A servo motor turns a robot's forearm through one gear pair and a reducer. Please design the gear on the motor.

The motor's mounting face is the datum. Its shaft is Ø14.01 and ends at 30 mm, with a Ø15 collar that ends at 8 mm and a 5 × 5 key from 10 to 28 mm. The driven gear has module 1.5, 76 teeth and a 20° pressure angle. It lies from 52 to 62 mm, well past the shaft's end, with its axis 79.5 mm from the motor's.

The motor is fitted and removed with its gear on, through the Ø50 hole that centres it. Peak torque is 3.8 N m, speed up to 4,600 rpm, in both directions and in oil. Backlash of 0.16 mm in the pair is shared equally. One per robot, 100 robots a year.

The mesh lies 22 mm beyond the end of the shaft, so the gear has to be a sleeve that carries its teeth out there.

The centre distance calls for 30 teeth. Their tip diameter is 48 mm, which passes the Ø50 hole with 1 mm all round. At peak torque they carry 3.8 / 0.0225 = 169 N. On a face of 10 mm that gives about 31 N/mm² in bending, so the width of the driven gear is enough.

The sleeve is Ø28 and starts at the shaft's collar. Its bore is ground to Ø13.99 and shrunk on, with the key as a positive drive. Past 31 mm it opens to Ø20, so only the part that grips has to be ground, and the broached keyway runs out into free space. With the load 27 mm past the shaft's end, the sleeve sees only about 3 N/mm².

The bore's lead-in is only 0.2 mm, so that the sleeve stops squarely on the collar. One of 0.5 mm would open to Ø14.99, which leaves 0.005 mm a side on the Ø15 collar. With 0.2 mm it opens to Ø14.39. That leaves 0.3 mm a side, of which the collar's own chamfer takes 0.2 mm. The last 0.1 mm is enough, as the sleeve slides on hot and spur teeth give no thrust.

It is turned and hobbed from 42CrMo4, with induction-hardened teeth thinned by 0.08 mm.

The part in CadQuery (millimetres):

```python
"""Roll pinion."""

import math
import cadquery as cq

SEAT = 0.01
LEAD = 0.5  # lead-in chamfer
BACKLASH = 0.08  # off the thickness of each spur tooth: 0.16 in a pair, of which the pilots' play can take 0.05
KEY = (5, 5, 3)  # DIN 6885: wide, high, deep in the shaft


def polar(radius, angle):
    return (radius * math.cos(math.radians(angle)), radius * math.sin(math.radians(angle)))


ROLL_GEARS = (1.5, 30)  # module, teeth
HOUSE_BACK = 7
ROLL_GEAR_X = 59


def half_tooth(module, count, radius):
    """Half the angle that a 20 degree involute tooth spans at a radius."""
    pressure = math.radians(20)
    roll = math.acos(min(1, module * count / 2 * math.cos(pressure) / radius))
    at_pitch = (math.pi / 2 - BACKLASH / module) / count
    return math.degrees(at_pitch + math.tan(pressure) - pressure - math.tan(roll) + roll)


def teeth(module, count, start, end):
    """A spur gear's toothed body, with a tooth on +x."""
    tip = module * (count + 2) / 2
    root = tip - 2.25 * module
    foot = module * count / 2 * math.cos(math.radians(20))
    middle = (foot + tip) / 2
    at_foot, at_middle, at_tip = (half_tooth(module, count, r) for r in (foot, middle, tip))

    rim = cq.Workplane("XY", origin=(0, 0, start)).moveTo(*polar(root, -at_foot))
    for k in range(count):
        a = 360 * k / count
        if k:
            rim = rim.lineTo(*polar(root, a - at_foot))
        rim = (
            rim.lineTo(*polar(foot, a - at_foot))
            .threePointArc(polar(middle, a - at_middle), polar(tip, a - at_tip))
            .threePointArc(polar(tip, a), polar(tip, a + at_tip))
            .threePointArc(polar(middle, a + at_middle), polar(foot, a + at_foot))
            .lineTo(*polar(root, a + at_foot))
        )
    return rim.close().extrude(end - start)


start = ROLL_GEAR_X - HOUSE_BACK
end = ROLL_GEAR_X - HOUSE_BACK + 10

d, length = 14, 30  # the servo's shaft

hub = (
    cq.Workplane("XY", origin=(0, 0, 8))
    .circle((d + 14) / 2)
    .extrude(start + 1 - 8)
    .faces("<Z")
    .edges()
    .chamfer(LEAD)
)

# The shaft's seat, and a wider bore beyond the shaft's end
seat = (d - SEAT) / 2
relief = (d + 6) / 2
lead = 0.2  # small, so that a flat face is left to stop on the shaft's collar
bore = (
    cq.Workplane("XZ")
    .polyline(
        [
            (0, 8),
            (seat + lead, 8),
            (seat, 8 + lead),
            (seat, length + 1),
            (relief, length + 1),
            (relief, end - LEAD),
            (relief + LEAD, end),
            (0, end),
        ]
    )
    .close()
    .revolve(360, (0, 0), (0, 1))
)

wide, high, deep = KEY
keyway_top = d / 2 + high - deep + 0.2
keyway = cq.Workplane("XY", origin=(0, 0, 8)).box(keyway_top, wide, end - 8, centered=(False, True, False))

result = teeth(*ROLL_GEARS, start, end).union(hub).cut(bore).cut(keyway)
```
